This piece leads air between the second valve casing of a trumpet and one leg of a short, removable slide. Measured from the casing's axis, its port points one way and the slide's leg runs at 25 degrees to that, 4.8 mm to the side of the axis; the mouth for the leg lies 24 mm out along the leg's direction. Two of these pieces stand one above the other, 19 mm apart. The leg is 12.5 mm outside and 11.7 mm bore, is greased, and should enter 13 mm. The casing is 21 mm outside and is bored to 17 mm with the piece in place; its port is drilled to suit. Wet breath at up to 7 kPa passes through, and the outside shows. We need 8,000 a year.

In 24 mm the piece must pass the casing wall, turn 25 degrees and still hold 13 mm of leg. That leaves room for a bend radius of only 8 mm, too tight for our tube bender, so it is investment cast in brass round a ceramic core, with an 11.5 mm bore.

The mouth is drilled and reamed to 12.55 mm, a greased sliding fit, and 13.5 mm deep, which leaves 0.5 mm behind the leg. The straight part is only 12 mm long, so the socket runs 1.5 mm into the bend. An outside diameter of 14.3 mm keeps 0.8 mm of wall there, and 4.7 mm between the two elbows. The inner end passes through the casing wall and is bored flush with it. The outside is lacquered.

CAD program (CadQuery, mm):

```python
"""Second elbow. The origin lies on the port's axis, 4 mm out from the casing's axis; x points out through the port."""

from math import cos, radians, sin
import cadquery as cq

OUTER_D = 13.5
CAST_BORE = 11.5
SLIDE_BORE = 12.55
CASING_BORE = 17
SEAT = 4  # from the casing's axis to the elbow's inner end, which passes through the wall and is bored flush after brazing
ELBOW_R = 8
ELBOW_LEAD = 9.5
SECOND_TURN = 25
ELBOW_D = 14.3  # a cast elbow is a little stouter than the drawn tubes, and keeps 0.8 of wall round its socket

SECOND_END = 24
SECOND_SOCKET = 13.5

turn = radians(SECOND_TURN)
lead = ELBOW_LEAD - SEAT
leg = SECOND_END - (ELBOW_LEAD * cos(turn) + ELBOW_R * sin(turn))
bend = (ELBOW_R * sin(turn), ELBOW_R * (1 - cos(turn)))

path = (
    cq.Workplane("XY")
    .hLine(lead)
    .tangentArcPoint(bend)
    .polarLine(leg, SECOND_TURN)
)

# The far end of the curved tube, with z pointing into it.
mouth = cq.Plane(
    origin=(lead + bend[0] + leg * cos(turn), bend[1] + leg * sin(turn), 0),
    xDir=(0, 0, 1),
    normal=(-cos(turn), -sin(turn), 0),
)

# The tube is set through the wall of a casing, and bored with it.
casing = cq.Workplane("XY", origin=(-SEAT, 0, 0)).circle(CASING_BORE / 2).extrude(OUTER_D, both=True)
socket = cq.Workplane(mouth).circle(SLIDE_BORE / 2).extrude(SECOND_SOCKET)

result = (
    cq.Workplane("YZ")
    .circle(ELBOW_D / 2)
    .circle(CAST_BORE / 2)
    .sweep(path)
    .cut(casing)
    .cut(socket)
)
```
